- Shuts a grease-filled room with two gear wheels on a robot's wrist.
- Datum: the first wheel's axis, at the room's rim. The second axis is 90 mm further along x.
- The room has a 49 mm radius round both axes; its rim is 12 mm wide.
- Eight M5 threads lie 54.5 mm from the axes: at 75, 145, 215 and 285° round the first, at 35, 105, 255 and 325° round the second.
- Shaft ends come within 2 mm of the rim's plane, and the wheels' faces within 5 mm.
- Grease goes in and out here, through two M10 x 1 collar plugs, 8 mm long under the collar, each on a 1 mm ring.
- Sealant on the joint; IP54 outside.
- No load beyond the pressure of greasing, and a P-clip for the tool's lines under the head of the screw at 325° round the second axis.
- Make 400 a year.

The plugs decide the thickness. On its ring, each goes 7 mm into the cover, so an 8 mm plate keeps it off the turning wheels and gives it a full thread. A thin sheet would need welded bosses.

A flat 6061-T6 plate is laser-cut to follow the rim: 61 mm radius round both axes, 212 x 122 mm in all. Being flat, it seals with a film of sealant and needs no groove. Aluminium keeps the weight down at the end of the arm.

The two ports lie toward opposite ends of the room, 139 mm apart, each about 32 mm from a shaft's axis. Fresh grease therefore has to cross both wheels before the old leaves. They are drilled and tapped in a jig, with the eight 5.5 mm screw holes. The outside is painted.

CAD program (OpenSCAD, mm):

```openscad
// Gear cover. z = 0 is its outside, and z points into the room; the rim's plane is at z = 8.

$fn = 96;
eps = 0.01;

CLEAR_5 = 5.5;  // clearance hole for M5
MODULE = 2;

COLLAR_PLUG = [14, 3, 8];
CROSS_WHEEL_TEETH = 45;  // two alike, one on each axis
LAY_AT = MODULE * CROSS_WHEEL_TEETH;
CASE_R = 49;
CASE_WALL = 12;
GEAR_CASE = [[0, 0, CASE_R], [LAY_AT, 0, CASE_R]];
GEAR_COVER_SCREWS = [
    for (side = [[LAY_AT, 180], [0, 0]], a = [145, 215, 285, 75])
        polar(CASE_R + 5.5, a + side[1], [side[0], 0])
];  // the first holds the P-clip too
GEAR_COVER_THICK = COLLAR_PLUG[2];  // its plugs stop on their collars, and end inside it
PORTS = [[-32, 0], [LAY_AT + 14, -28]];
PORT_D = 10;  // threads are plain, at their major diameter

function polar(r, angle, centre = [0, 0]) = centre + r * [cos(angle), sin(angle)];

// The outline that runs round circles [x, y, r].
module belt(circles, grow = 0) {
    hull()
        for (c = circles)
            translate([c[0], c[1]])
                circle(r = c[2] + grow, $fn = 360);
}

// Plain holes, right through the cover.
module drill(points, d) {
    for (p = points)
        translate([p[0], p[1], -eps])
            cylinder(d = d, h = GEAR_COVER_THICK + 2 * eps);
}

difference() {
    linear_extrude(height = GEAR_COVER_THICK)
        belt(GEAR_CASE, CASE_WALL);
    drill(GEAR_COVER_SCREWS, CLEAR_5);
    drill(PORTS, PORT_D);
}
```
